Our welding carriage has three adjusting spindles of plain 8 mm stainless rod, each turned by hand through a star knob. Design the one bush that guides all three where they pass through a wall.

Take the wall's outer face as zero. Each wall offers an M14x1 thread. In two places it lies 1.5 to 8.5 mm below the face, behind a 14.5 mm clearance hole; in the third it runs from the face to 8 mm deep. Outside, a knob hub 17 mm across turns against the bush. Inside, a pinned collar 12.5 mm across does the same and must not rub on the wall's thread. The bush may reach 11 mm deep at most, or the collar behind it meets a moving slide.

The largest axial load is about 125 N. The bush must come out with a spanner for service, and it sees grinding dust. We need 900 a year.

One bush has to suit three walls, guide an 8 mm rod and take 125 N on either end face. Free-cutting brass runs well on stainless rod and turns quickly from hexagon bar, so the spanner flats come with the stock. Nickel plating protects it.

The head is 17 mm across flats and 4 mm high, and gives the knob's hub a face to turn on. The body is 10 mm long. It ends 1.5 mm beyond the deepest wall thread, so the collar bears on brass and never on the wall, and it stays inside the 11 mm limit.

The M14x1 thread starts 2 mm under the head, after a 12.4 mm relief, so the head seats flat. At least 6 mm of thread engages in each wall. The bore is 8.1 mm, which gives the rod 0.1 mm of play, with a 0.4 mm lead-in at both ends. The wall at the relief is still 2.15 mm thick.

The model, in FreeCAD:

```python
"""Spindle bush."""

import math

import FreeCAD as App
import Part
from FreeCAD import Vector

LEAD_IN = 0.4
BUSH_THREAD, BUSH_PITCH, BUSH_L, BUSH_HEAD, BUSH_AF, BUSH_BORE = 14, 1, 10, 4, 17, 8.1


def hexagon(flats, z0, z1):
    r = flats / math.sqrt(3)
    points = [
        Vector(r * math.cos(math.radians(60 * i)), r * math.sin(math.radians(60 * i)), z0)
        for i in range(6)
    ]
    section = Part.Face(Part.makePolygon(points + points[:1]))
    return section.extrude(Vector(0, 0, z1 - z0))


bore = BUSH_BORE
lead = LEAD_IN

relief = BUSH_THREAD - 1.6 * BUSH_PITCH
bush = hexagon(BUSH_AF, 0, BUSH_HEAD).multiFuse([
    Part.makeCylinder(relief / 2, 2, Vector(0, 0, -2)),
    Part.makeCylinder(BUSH_THREAD / 2, BUSH_L - 0.7 - 2, Vector(0, 0, 0.7 - BUSH_L)),
    Part.makeCone((BUSH_THREAD - 1.4) / 2, BUSH_THREAD / 2, 0.7, Vector(0, 0, -BUSH_L)),
]).removeSplitter()

bush = bush.cut(Part.makeCylinder(bore / 2, BUSH_L + BUSH_HEAD, Vector(0, 0, -BUSH_L)))
bush = bush.cut(Part.makeCone(bore / 2, bore / 2 + lead, lead, Vector(0, 0, BUSH_HEAD - lead)))
bush = bush.cut(Part.makeCone(bore / 2 + lead, bore / 2, lead, Vector(0, 0, -BUSH_L)))

result = bush.removeSplitter()
Part.show(result)
```
